- Hand knob for the zoom of a stereo microscope, one at each end of a cross shaft. Users turn it by feel, with their eyes at the eyepieces.
- Datum: the flat face of the cover's boss, 40 mm across, from which the shaft comes out.
- Shaft: 5.96 mm in diameter, ending 24 mm from the face. Its last 12 mm has a flat 2.5 mm from the axis.
- Two cover screws stand on the face, 13.9 mm from the shaft's axis. Their heads are 5.5 mm wide and end 3.5 mm from the face; the 7 mm washers under them are 0.5 mm thick. They should be out of sight, and reachable once the knob is off.
- Turning range 320°; torque up to about 120 N mm, an estimate to be tested.
- Wiped with 70% ethanol; 5 to 40 °C.
- 4,000 a year.

The knob must turn easily by touch, hide two screws and come off again. At 38 mm across it nearly covers the boss, and 120 N mm asks for only 120 / 19 = 6.3 N at the rim. Sixteen grooves, 0.9 mm deep, give the fingers hold.

It is moulded in ABS. A solid body 29 mm long would sink and cool slowly, so it is cored out round an 11 mm hub. The outer wall is 1.8 to 2.6 mm thick between the grooves, and the end wall 2.5 mm.

At the foot a recess 4 mm deep goes over the screw heads, with 0.3 mm beside them. The foot runs 0.6 mm off the boss, just above the washers. The bore is 1 mm deeper than the shaft reaches and does not set this gap, so the set screw is tightened with a 0.6 mm shim under the foot.

One rib, 5 mm wide, joins hub and rim. The M2.5 set screw runs through it to the shaft's flat and finds far more thread than in the hub's 2.5 mm wall. The bore is moulded undersize and drilled to 6 mm, as its draft would leave the knob loose.

CAD program (build123d, mm):

```python
"""Zoom knob. z runs outward from its foot, 0.6 mm off the boss's face; ZOOM_END and ZOOM_KNOB_X are counted from the microscope's middle."""

from functools import cache
from math import radians, tan
from build123d import *

UP = (0, 0, 1)
DOWN = (0, 0, -1)
RIGHT = (1, 0, 0)
FOOT, HANG = (Align.CENTER, Align.CENTER, Align.MIN), (Align.CENTER, Align.CENTER, Align.MAX)
CUT = Mode.SUBTRACT
DRAFT = 1
EDGE = 0.3


def at(x, y, z, out=UP):
    """A place on a face that looks toward out."""
    return Plane((x, y, z), z_dir=out).location


def spots(points, z, out=UP):
    return [at(x, y, z, out) for x, y in points]


def radial(radius, z, angles):
    return [Rot(0, 0, a) * at(radius, 0, z, RIGHT) for a in angles]


WALL = 2.5
ZOOM_D = 6
ZOOM_END = 100
ZOOM_KNOB_X = 76.6
ZOOM_KNOB_H = 29
ZOOM_SET = 14
ZOOM_KNOB_SET = radial(18, ZOOM_SET, [0])


def bore(places, d, depth, lead=1):
    with Locations(*[p * Pos(0, 0, lead) for p in places]):
        Cylinder(d / 2, depth + lead, align=HANG, mode=CUT)


def posts(points, d, z, height, mode=Mode.ADD, draft=DRAFT):
    """Bosses that grow thicker from their free end at z."""
    wide = d / 2 + abs(height) * tan(radians(draft))
    with Locations(*spots(points, z, UP if height > 0 else DOWN)):
        Cone(d / 2, wide, abs(height), align=FOOT, mode=mode)


def turned(z, outside, inside=(), edge=EDGE):
    """Revolves steps (diameter, up to z) that start at z; a pair of diameters is a cone. Outside corners are chamfered."""
    def steps(rows, z):
        for d, top in rows:
            d0, d1 = d if isinstance(d, tuple) else (d, d)
            yield from (Vector(d0 / 2, z), Vector(d1 / 2, top))
            z = top
    ring = [*steps(outside, z), *list(steps(inside or [(0, outside[-1][1])], z))[::-1]]
    ring, points = [p for p, q in zip(ring, ring[1:] + ring[:1]) if p != q], []
    for a, p, b in zip(ring[-1:] + ring, ring, ring[1:] + ring[:1]):
        u, v = (p - a).normalized(), (b - p).normalized()
        sharp = edge and p.X and u.cross(v).Z > 0.99 and min((p - a).length, (b - p).length) > 2.5 * edge
        points += [p - u * edge, p + v * edge] if sharp else [p]
    with BuildSketch(Plane.XZ) as section:
        Polygon(*points, align=None)
    revolve(section.sketch, Axis.Z)


def flutes(count, d, depth, r0, z0, r1, z1):
    """Finger grooves in a tapered knob, round at z0 and open past z1."""
    with BuildPart() as flute:
        with Locations(at(r0 + d / 2 - depth, 0, z0, (r1 - r0, 0, z1 - z0))):
            Sphere(d / 2)
            Cylinder(d / 2, z1 - z0 + d, align=FOOT)
    with PolarLocations(0, count, 180 / count):
        add(flute.part, mode=CUT)


def knob_room(d, hub_d, z, top):
    """Cores a knob out round its hub; a rib is left for the M2.5 set screw."""
    with BuildSketch(Plane.XY.offset(z)) as room:
        Circle(d / 2)
        Circle(hub_d / 2, mode=CUT)
        Rectangle(d, 5, align=(Align.MIN, Align.CENTER), mode=CUT)
    extrude(room.sketch, top - z, taper=DRAFT, mode=CUT)


@cache
def zoom_knob_moulding():
    with BuildPart() as knob:
        turned(0, [((38.4, 38), 10), ((38, 36), ZOOM_KNOB_H)], [((34.8, 33.6), 4), (0, ZOOM_KNOB_H)], 0)
        fillet(knob.edges().sort_by(Axis.Z)[-1], 1.2)
        flutes(16, 5, 0.9, 18.9, 12, 18, ZOOM_KNOB_H)
        knob_room(33, 11, 4, ZOOM_KNOB_H - WALL)
        posts([(0, 0)], ZOOM_D - 0.7, ZOOM_KNOB_H - WALL, WALL - ZOOM_KNOB_H, CUT, 0.6)
    return knob.part


with BuildPart() as knob:
    add(zoom_knob_moulding())
    bore([at(0, 0, 0, DOWN)], ZOOM_D, ZOOM_END - ZOOM_KNOB_X + 1)
    bore(ZOOM_KNOB_SET, 2.5, 16, 2)

result = knob.part
```
